Design the small gear on a servo motor's shaft that drives a robot's forearm roll at a 3:1 first stage. Distances run from the motor's flange, along its shaft.

- Mating gear: 84 spur teeth, module 1.5, 20°, 84 mm from the shaft's axis; its teeth lie from 22 to 36 mm.
- Shaft: 14 mm across, ending at 30 mm, with an M5 thread in its end. Its key is 5 mm wide, stands 2 mm above the shaft and runs from 8 to 24 mm.
- The motor's pilot ends at 4 mm.
- The gear is fitted to the motor first, and then both go in through a 50 mm bore.
- The room beyond is 51 mm across and ends at 46 mm, screw head included.
- Torque 1.3 N m rated, 3.8 N m peak, both ways, at up to 5,400 rpm, in soft grease.
- 200 a year.

Centre distance and module settle the teeth: 2 × 84 / 1.5 − 84 = 28. The tip circle is 45 mm, which passes the 50 mm bore with 2.5 mm all round. The teeth run from 21 to 37 mm, 1 mm past the mating gear at each end, so small errors in position cost no contact.

At peak the tooth force is 3.8 / 0.021 = 181 N, which is modest. Reversing at high speed makes wear the concern, so I use 16MnCr5, turned, hobbed, case-hardened and ground.

A 26 mm hub reaches back to 6 mm, 2 mm clear of the motor's pilot, so that hub and teeth together cover the whole key. The bore is blind, so the keyway ends in a 21 mm relief groove where the slotting tool breaks its chip. A 7 mm end wall with a 5.5 mm hole lets one M5 screw pull the gear onto the shaft.

The part in build123d (millimetres):

```python
"""Roll pinion."""

import math
from dataclasses import dataclass, replace
from build123d import *

UP = (0, 0, 1)
DOWN = (0, 0, -1)
LEFT = (0, 1, 0)
FRONT = (1, 0, 0)
LEAD_IN = 0.5
CORD_WIDTH = 2.6
CORD_DEPTH = 1.5
PITCHES = {3: 0.5, 4: 0.7, 5: 0.8, 6: 1, 8: 1.25, 10: 1.5, 12: 1.75, 16: 2, 25: 1.5, 32: 1.5}  # the last two are conduit threads
CLEARANCE = {3: 3.4, 4: 4.5, 5: 5.5, 6: 6.6, 8: 9, 10: 11, 12: 13.5, 16: 18}
COUNTERBORE = {4: 8, 5: 10, 6: 11, 8: 15, 10: 18, 12: 20, 16: 32}


def on(way, x=0, y=0, z=0, side=None):
    """The plane through a point that looks the given way."""
    return Plane((x, y, z), x_dir=side or (LEFT if way[0] else FRONT), z_dir=way)


def back(plane, z=0):
    """The plane z further on, looking the other way."""
    return Plane(plane.origin + plane.z_dir * z, x_dir=plane.x_dir, z_dir=-plane.z_dir)


def polar(radius, angle):
    return radius * math.cos(math.radians(angle)), radius * math.sin(math.radians(angle))


def ring(circle, count, start=0):
    return tuple(polar(circle / 2, start + 360 * k / count) for k in range(count))


CENTRE = ((0, 0),)


def outline(*points):
    """A polygon; a third number rounds that corner."""
    with BuildSketch() as sketch:
        Polygon(*[p[:2] for p in points], align=None)
        for u, v, radius in (p for p in points if len(p) > 2):
            fillet(sketch.vertices().sort_by_distance((u, v, 0))[0], radius)
    return sketch.sketch


def spun(*points, at=Plane.XY):
    """A half section of (radius, z) points, revolved about the normal of a plane."""
    with BuildPart() as part:
        revolve(Plane.XZ * outline(*points), Axis.Z)
    return part.part.moved(at.location)


@dataclass(frozen=True)
class Round:
    """A turned shape along z: steps of (diameter, z at which the step ends), outside and inside."""

    start: float
    outside: tuple
    inside: tuple = ()
    chamfer: float = LEAD_IN
    cone: tuple = ()  # length and tip diameter of a lead-in at the end, for a lip seal

    def points(self):
        def side(steps):
            levels = [self.start, *(z for _, z in steps)]
            return [p for (d, z), before in zip(steps, levels) for p in ((d / 2, before), (d / 2, z))]

        sharp = [Vector(p) for p in side(self.outside) + side(self.inside or ((0, self.outside[-1][1]),))[::-1]]
        points = []
        for k, (a, b, c) in enumerate(zip(sharp[-1:] + sharp, sharp, sharp[1:] + sharp[:1])):
            size = min(self.chamfer, 0.4 * (a - b).length, 0.4 * (c - b).length)
            drilled = k >= 2 * len(self.outside) and b.X < 4
            broken = size and not drilled and (b - a).cross(c - b).Z > 0
            if self.cone and k == 2 * len(self.outside) - 1:
                points += [b - Vector(0, self.cone[0]), Vector(self.cone[1] / 2, b.Y)]
            else:
                points += [b + (a - b).normalized() * size, b + (c - b).normalized() * size] if broken else [b]
        return [(p.X, p.Y) for p in points]

    def section(self):
        return Plane.XZ * outline(*self.points())


@dataclass(frozen=True)
class Holes:
    """Like holes under a face. kind: drill, ream or tap. sunk: height of the head's counterbore over the face."""

    face: Plane
    spots: tuple
    d: float
    depth: float
    kind: str = "drill"
    through: bool = True
    sink: float = 0
    sunk: float = 0
    above: float = 0  # how far cast or curved metal may stand over the face
    run_on: float = 1  # how far the drill goes past the reamer in a blind hole
    tip: float = 140  # the angle of the drill's point

    @property
    def drilled(self):
        """Diameter and full depth of the drill."""
        if self.kind == "tap":
            return round(self.d - PITCHES[self.d] + 0.01, 1), self.depth + 2.5 * PITCHES[self.d] * (not self.through)
        return self.d - 0.2 * (self.kind == "ream"), self.depth + self.run_on * (self.kind == "ream" and not self.through)

    def places(self):
        return [self.face.location * Pos(u, v) for u, v in self.spots]

    def tools(self):
        top, r, (core, deep) = self.sunk or self.above, self.d / 2, self.drilled
        mouth = [(self.sink / 2, top), (self.sink / 2, 0), (r, 0)] if self.sunk else [(r, top)]
        run_on = [(core / 2, -self.depth), (core / 2, -deep)] if deep > self.depth else []
        tip = 0 if self.through else core / 2 / math.tan(math.radians(self.tip / 2))
        tool = spun((0, top), *mouth, (r, -self.depth), *run_on, (0, -deep - tip))
        return [tool.moved(place) for place in self.places()]

    def threads(self):
        ends = [(tuple(p.position), tuple((p * Pos(0, 0, -self.depth)).position)) for p in self.places()]
        return [{"male": False, "d": self.d, "pitch": PITCHES[self.d], "from": a, "to": b} for a, b in ends]


def tapped(face, spots, m, depth, through=False, **more):
    return Holes(face, spots, m, depth, "tap", through, **more)


def clear(seat, spots, m, grip, sunk=0):
    """Clearance holes under the face on which the heads bear."""
    return Holes(seat, spots, CLEARANCE[m], grip, sink=COUNTERBORE[m] if sunk else 0, sunk=sunk)


@dataclass(frozen=True)
class Bore:
    """A milled seat: steps of (diameter, depth, lead-in) under a face."""

    face: Plane
    steps: tuple
    above: float = 0

    def tools(self):
        points, level = [(0, self.above)], 0
        for d, depth, lead in self.steps:
            if len(points) == 1 and self.above:
                points.append((d / 2 + lead, self.above))
            points += [(d / 2 + lead, -level), (d / 2, -level - lead)] if lead else [(d / 2, -level)] * (len(points) != 2 or not self.above)
            points.append((d / 2, -depth))
            level = depth
        return [spun(*points, (0, -level), at=self.face)]


@dataclass(frozen=True)
class Groove:
    """A turned groove about z, from the diameter of its mouth to that of its floor."""

    mouth: float
    floor: float
    z0: float
    z1: float

    def tools(self):
        clear_of = self.mouth + math.copysign(1, self.mouth - self.floor)
        return [spun((clear_of / 2, self.z0), (self.floor / 2, self.z0), (self.floor / 2, self.z1), (clear_of / 2, self.z1))]


def machine(*cuts):
    """Takes these features out of the piece that is being built."""
    for cut in cuts:
        add(cut.tools(), mode=Mode.SUBTRACT)


@dataclass(frozen=True)
class Motor:
    """An AC servo motor: its flange on z = 0, its shaft along +z, its sockets toward +x."""

    name: str
    side: float
    length: float
    pilot: float
    pilot_long: float
    circle: float
    m: int
    flange: float
    shaft: float
    shaft_long: float
    key: tuple  # width, height over the shaft, from, to; none: the shaft has a keyseat, a flat and a shoulder
    brake: float
    cap: float
    power_at: float
    sockets: tuple  # thread and height of the power socket and of the encoder socket
    grams: tuple  # stator, rotor, brake, encoder
    seal: tuple = ()  # the lip seal in the pilot of a motor whose shaft stands in grease: bore, outside, width
    seal_grams: float = 0

    def spots(self):
        return ring(self.circle, 4, 45)

    def screws(self):
        return clear(back(Plane.XY, -self.flange), self.spots(), self.m, self.flange)

    def seat(self, plane, depth, through=False):
        """Pilot bore, O-ring groove and threads for this motor, whose flange lies on the plane."""
        steps = ((self.pilot + 2 * CORD_WIDTH, CORD_DEPTH, 0), (self.pilot, self.pilot_long + 3, LEAD_IN))
        return Bore(back(plane), steps), tapped(back(plane), self.spots(), self.m, depth, through)

    def socket(self, k):
        """The foot of the power socket (0) or of the encoder socket (1)."""
        x, z = ((self.side / 2 - 2, -self.power_at), (self.side / 2 - 2 - self.side / 12, self.cap / 2 - self.length))[k]
        return on(FRONT, x, 0, z, side=LEFT)

    def nose(self):
        """The end of the pilot, looking into the motor."""
        return on(DOWN, z=self.pilot_long)

    def end_thread(self):
        return tapped(on(UP, z=self.shaft_long), CENTRE, 6 if self.shaft > 14 else 5, self.shaft)


MOTOR_400W = Motor("AC servo motor 200 V 400 W 2.6 A with 24 V brake and 17-bit absolute encoder", 60, 112, 50, 4, 70, 5, 6, 14, 30, (), 26, 22, 50, ((12, 7), (10, 12)), (850, 300, 350, 100))
MOTOR_ROLL = replace(MOTOR_400W, name=MOTOR_400W.name + ", medium inertia, keyed shaft", length=140, key=(5, 2, 8, 24), brake=32, cap=26, power_at=64, grams=(1000, 380, 400, 110), seal=(14, 24, 7), seal_grams=4)


@dataclass(frozen=True)
class Gear:
    """Spur teeth, 20 degrees, between two heights."""

    module: float
    teeth: int
    z0: float
    z1: float
    backlash: float = 0.04

    @property
    def tip(self):
        return self.module * (self.teeth + 2)


PINION_4 = Gear(1.5, 28, 21, 37)
PINION_4_BLANK = Round(6, ((26, PINION_4.z0), (PINION_4.tip, PINION_4.z1)), ((MOTOR_ROLL.shaft, MOTOR_ROLL.shaft_long), (5.5, PINION_4.z1)))


def half_tooth(module, teeth, backlash, radius):
    """Half the angle that an involute tooth covers at this radius, in degrees."""
    involute = lambda a: math.tan(a) - a
    pitch, pressure = module * teeth / 2, math.radians(20)
    here = math.acos(min(1, pitch * math.cos(pressure) / radius))
    return math.degrees((math.pi * module / 2 - backlash) / (2 * pitch) + involute(pressure) - involute(here))


def gap_outline(gear):
    """The room between two teeth, about +x."""
    m, pitch = gear.module, gear.module * gear.teeth / 2
    half = lambda radius: 180 / gear.teeth - half_tooth(m, gear.teeth, gear.backlash, radius)
    flank = [(pitch + m * k, half(pitch + m * k)) for k in (-0.8, -0.5, -0.2, 0.2, 0.6, 1.1)]
    root = [(pitch - 1.25 * m, 0), (pitch - 1.2 * m, 0.55 * flank[0][1])]
    with BuildSketch() as gap:
        with BuildLine():
            for side in (1, -1):
                Spline([polar(r, side * a) for r, a in flank])
            Spline([polar(r, side * a) for side, (r, a) in ((-1, flank[0]), (-1, root[1]), (1, root[0]), (1, root[1]), (1, flank[0]))])
            Polyline(polar(flank[-1][0], -flank[-1][1]), (pitch + 2 * m, 0), polar(*flank[-1]))
        make_face()
    return gap.sketch


def keyway(motor, start):
    """DIN 6885 keyway for this motor's key: width, reach from the axis, from, to."""
    return motor.key[0], motor.shaft / 2 + motor.key[1] + 0.3, start, motor.key[3] + 2


def keyway_relief(motor):
    """The groove in a blind bore in which the slotting tool runs out and breaks its chip."""
    _, reach, _, end = keyway(motor, 0)
    return Groove(motor.shaft, math.ceil(2 * reach + 1.5), end, end + 3)


def cut_keyway(width, reach, z0, z1):
    extrude(Plane.XY.offset(z0) * outline((0, -width / 2), (reach, -width / 2), (reach, width / 2), (0, width / 2)), z1 - z0, mode=Mode.SUBTRACT)


def make_gear(blank, gear, *cuts, motor=None):
    gap = gap_outline(gear)
    with BuildPart() as wheel:
        revolve(blank.section(), Axis.Z)
        with BuildSketch(Plane.XY.offset(gear.z0)):
            with PolarLocations(0, gear.teeth, 180 / gear.teeth):
                add(gap)
        extrude(amount=gear.z1 - gear.z0, mode=Mode.SUBTRACT)
        if motor:
            cut_keyway(*keyway(motor, blank.start))
            machine(keyway_relief(motor))
        machine(*cuts)
    return wheel.part


result = make_gear(PINION_4_BLANK, PINION_4, motor=MOTOR_ROLL)
```
